A small robot's hull needs a cross member beside each of its two batteries. It ties the side walls together, backs the battery and carries one end of the electronics tray.

Datum: on the ground under the middle axle; x across, y along, z up.

- Hull floor at z 46. Side walls at x ±108 above z 52, but at ±104 below it. Each wall has two 4.1 mm holes at y 46, z 58 and 68.
- The battery's flat face stands at y 60 and reaches z 76.
- Three M4 tray buffers stand at x 0 and ±64, y 46, and two M3 battery-clamp screws at x ±32, y 46. All bear at z 78.
- A circuit board lies below. Its screws at x ±44, y 46 must be reached from above.
- Motors fill the space up to y 18.
- Load: 30 N down through the buffers in a hard landing.
- Dry inside. 60 a year.

One folded sheet can do all three jobs: a web against the battery, a flange under the buffers and an ear at each wall. I cut it by laser from 2 mm 5052-H32, which bends to a 2 mm inside radius without cracking.

The web's face lies at y 60. The flange runs back to y 36, which leaves 18 mm to the motors. Its top is at z 78, with holes for clinch nuts, so buffers and clamp are screwed in from above. Two 8 mm holes let a driver through to the board's screws.

The ears span z 53 to 73, just above the step in the wall, and take two rivets each. Below them the web narrows to x ±96 and clears the thicker wall.

The buffers load the flange 12 mm from the web: 30 × 12 / 109 mm³ is about 3 MPa. Three slots are cut through the web.

The part in FreeCAD (millimetres):

```python
"""Cross rib."""

import FreeCAD as App
import Part
from FreeCAD import Vector
from math import sqrt

HULL_X = 110
BELLY_Z = 43
CLOTH_T = 1
SKIN_T = 2
FLOOR_Z = BELLY_Z + CLOTH_T + SKIN_T
SIDE_WEB = 2
RIB_Y, RIB_T, RIB_TOP, RIB_FLANGE, RIB_FLANGE_X = 60, 2, 78, 24, 82
RIB_X = HULL_X - SIDE_WEB
RIB_EAR, RIB_EAR_ZS, RIB_FOOT_X = 22, (53, 73), 96
RIB_WINDOWS, RIB_WINDOW = [(x, 59) for x in (-64, 0, 64)], (44, 13)
RIVET_Y, RIVET_ZS, RIVET_HOLE = 46, (58, 68), 4.1
CLAMP_X = 32
BUFFER_Y = 46
BUFFER_XS = (-64, 0, 64)
DRIVER_YS = (-136, 37, 136)
DRIVER_HOLES = [(x, y) for x in (-44, 44) for y in (-9, 9)]
FOOT_SCREW = 6.35
CLINCH_HOLE = {3: 4.2, 4: 5.4, FOOT_SCREW: 8.7}
UP = Vector(0, 0, 1)
LEFT = Vector(1, 0, 0)
ASTERN = Vector(0, 1, 0)


def both_sides(half):
    """An outline that is symmetric about x = 0, from its +x half."""
    return [*half, *[(-x, y) for x, y in reversed(half)]]


def bent_corner(t):
    """The section of a square bend of radius t in sheet t thick, about the origin in the first quadrant."""
    outer, inner = 2 * t, t
    return Part.Face(Part.Wire([
        Part.Arc(Vector(outer, 0, 0), Vector(outer / sqrt(2), outer / sqrt(2), 0), Vector(0, outer, 0)).toShape(),
        Part.LineSegment(Vector(0, outer, 0), Vector(0, inner, 0)).toShape(),
        Part.Arc(Vector(0, inner, 0), Vector(inner / sqrt(2), inner / sqrt(2), 0), Vector(inner, 0, 0)).toShape(),
        Part.LineSegment(Vector(inner, 0, 0), Vector(outer, 0, 0)).toShape(),
    ]))


def window(x, z, length, height):
    """A slot with round ends through the web, centred at x, z."""
    r = height / 2
    a = length / 2 - r
    return Part.Face(Part.Wire([
        Part.LineSegment(Vector(x - a, RIB_Y, z - r), Vector(x + a, RIB_Y, z - r)).toShape(),
        Part.Arc(Vector(x + a, RIB_Y, z - r), Vector(x + a + r, RIB_Y, z), Vector(x + a, RIB_Y, z + r)).toShape(),
        Part.LineSegment(Vector(x + a, RIB_Y, z + r), Vector(x - a, RIB_Y, z + r)).toShape(),
        Part.Arc(Vector(x - a, RIB_Y, z + r), Vector(x - a - r, RIB_Y, z), Vector(x - a, RIB_Y, z - r)).toShape(),
    ])).extrude(ASTERN * -RIB_T)


RIB_WEB_EDGE = [(RIB_FOOT_X, FLOOR_Z + 0.5), (RIB_FOOT_X, RIB_EAR_ZS[0]), (RIB_X - 2 * RIB_T, RIB_EAR_ZS[0]), (RIB_X - 2 * RIB_T, RIB_EAR_ZS[1]), (RIB_FLANGE_X, RIB_EAR_ZS[1]), (RIB_FLANGE_X, RIB_TOP - 2 * RIB_T)]
RIB_FLANGE_HOLES = [  # x, y, diameter: buffers, battery clamp, and a way for the driver to the board below
    *[(x, BUFFER_Y, CLINCH_HOLE[4]) for x in BUFFER_XS],
    *[(s * CLAMP_X, BUFFER_Y, CLINCH_HOLE[3]) for s in (-1, 1)],
    *[(x, DRIVER_YS[1] + y, 8) for x, y in DRIVER_HOLES if y > 0],
]

bend_y, ear_h = RIB_Y - 2 * RIB_T, RIB_EAR_ZS[1] - RIB_EAR_ZS[0]

# web
outline = [Vector(x, RIB_Y, z) for x, z in both_sides(RIB_WEB_EDGE)]
web = Part.Face(Part.makePolygon(outline + outline[:1])).extrude(ASTERN * -RIB_T)
web = web.cut([window(x, z, *RIB_WINDOW) for x, z in RIB_WINDOWS])

# top flange, its bend turned so that the section's x, y lie along y, z
section = bent_corner(RIB_T)
section.Placement = App.Placement(
    Vector(-RIB_FLANGE_X, bend_y, RIB_TOP - 2 * RIB_T), App.Rotation(Vector(1, 1, 1), 120)
)
flange_bend = section.extrude(LEFT * (2 * RIB_FLANGE_X))
flange_w = RIB_FLANGE - 2 * RIB_T
flange = Part.makeBox(2 * RIB_FLANGE_X, flange_w, RIB_T, Vector(-RIB_FLANGE_X, bend_y - flange_w, RIB_TOP - RIB_T))

# ears
section = bent_corner(RIB_T).translated(Vector(RIB_X - 2 * RIB_T, bend_y, RIB_EAR_ZS[0]))
ear_bend = section.extrude(UP * ear_h)
ear_w = RIB_EAR - 2 * RIB_T
ear = Part.makeBox(RIB_T, ear_w, ear_h, Vector(RIB_X - RIB_T, bend_y - ear_w, RIB_EAR_ZS[0]))
ears = [ear_bend, ear]
ears += [s.mirror(Vector(0, 0, 0), LEFT) for s in ears]

rib = web.multiFuse([flange_bend, flange, *ears]).removeSplitter()

holes = [Part.makeCylinder(d / 2, RIB_T, Vector(x, y, RIB_TOP - RIB_T)) for x, y, d in RIB_FLANGE_HOLES]
holes += [Part.makeCylinder(RIVET_HOLE / 2, 2 * RIB_X, Vector(-RIB_X, RIVET_Y, z), LEFT) for z in RIVET_ZS]

result = rib.cut(holes).removeSplitter()
Part.show(result)
```
